- Catches the skim milk that a spinning bowl throws out, up to about 145 L/h, and leads it to one spout.
- Datum: the housing's flat rim, 108 mm inside and 124 outside, on which it rests.
- Bowl in the middle: a 45° shoulder where radius + height = 44 mm, then a neck 32 mm across. Milk flies out level at height 30.
- A second cover rests on this one at height 20. Its hoop, 114.6 mm across and 7 deep, goes inside. Its own inner edge is at height 33.5.
- Spout to be joined on: mouth 46 mm wide, from height 1.8 to 15.3.
- A centring hoop, 107.8 mm across, is joined underneath.
- Lifted off and washed daily. 1,500 a year.

Milk must land in a trough and never run back over the inner edge onto the bowl. So the sheet rises from a flat floor, nearly parallel to the bowl's shoulder and at least 2.8 mm clear of it, to a crest around the neck. The crest's top is at 26.1 mm, almost 4 below the jet. Its opening is 45 mm across, 6.5 mm clear of the neck all round.

The floor lies flat on the rim and carries the hoop. The outer wall is 114.8 mm inside, so the upper cover's hoop fits with 0.1 mm of play on each side. At height 20 the wall turns out into a flat rim for that cover.

I spin it from 0.6 mm stainless 304 and polish it. All bends are rounded, for the tool and the washing brush. The spout's opening is cut afterwards. Its lower edge stands 1.2 mm above the floor's upper face, clear of the bend, so a thin film of milk stays behind until the cover is lifted off.

CAD program (OpenSCAD, mm):

```openscad
// Skim cover.

$fn = 96;

SHEET = 0.6;
SKIM_R = 58;
COVER_RISE = 20;
CREST_R = 22.5;

// wall radius, crest, rim
r = SKIM_R;
crest = 25.5;
rim = 63;

// the spout's whole mouth, down to the floor's bend
half = 23;         // half width
sill = 3 * SHEET;
top = 15.3;
side = sqrt(r ^ 2 - half ^ 2);

// The direction from a to b.
function way(a, b) = let (d = [b.x - a.x, b.y - a.y]) d / norm(d);

// The arc of radius r that rounds corner p between its neighbours a and b.
function arc(a, p, b, r) =
    let (
        u = way(p, a),
        v = way(p, b),
        h = acos(u * v) / 2,
        c = [p.x, p.y] + (u + v) / norm(u + v) * r / sin(h),
        from = [p.x, p.y] + u * r / tan(h) - c,
        start = atan2(from.y, from.x),
        turn = (cross(v, u) > 0 ? 1 : -1) * (180 - 2 * h),
        n = ceil($fn * abs(turn) / 360)
    )
    [for (i = [0:n]) c + r * [cos(start + turn * i / n), sin(start + turn * i / n)]];

// A flat outline; a third number rounds that corner.
function face(points) =
    let (n = len(points))
    [for (k = [0:n - 1])
        let (p = points[k])
        each len(p) > 2
            ? arc(points[(k + n - 1) % n], p, points[(k + 1) % n], p[2])
            : [p]];

// The line that runs t to the right of a line of points.
function beside(points, t) =
    let (last = len(points) - 1)
    [for (k = [0:last])
        let (
            p = points[k],
            i = max(k - 1, 0),
            j = min(k, last - 1),
            a = way(points[i], points[i + 1]),
            b = way(points[j], points[j + 1]),
            q = [p.x, p.y] + [a.y + b.y, -a.x - b.x] * t / (1 + a * b)
        )
        len(p) > 2 ? [q.x, q.y, p[2] + (cross(a, b) > 0 ? t : -t)] : q];

// A round shell of sheet, t thick to the right of (r, z) points.
module spun(points, t) {
    other = beside(points, t);
    outline = face(concat(points, [for (k = [len(other) - 1:-1:0]) other[k]]));
    rotate_extrude($fn = 192)
        polygon(outline);
}

// A spout cover's underside: crest round the bowl's neck, flat floor, wall and flat rim.
function cover_line(r, crest, rim) = [
    [CREST_R, crest],
    [CREST_R + 3, crest, 1.5],
    [r - 9, 0, 2.5],
    [r, 0, 3 * SHEET],
    [r, COVER_RISE - SHEET, 2 * SHEET],
    [rim, COVER_RISE - SHEET]
];

module outlet() {
    rotate([90, 0, 0])
        linear_extrude(2 * r, center = true)
            polygon(face([[side, sill, 2], [r + 1, sill], [r + 1, top], [side, top, 2]]));
}

difference() {
    spun(cover_line(r, crest, rim), -SHEET);
    outlet();
}
```
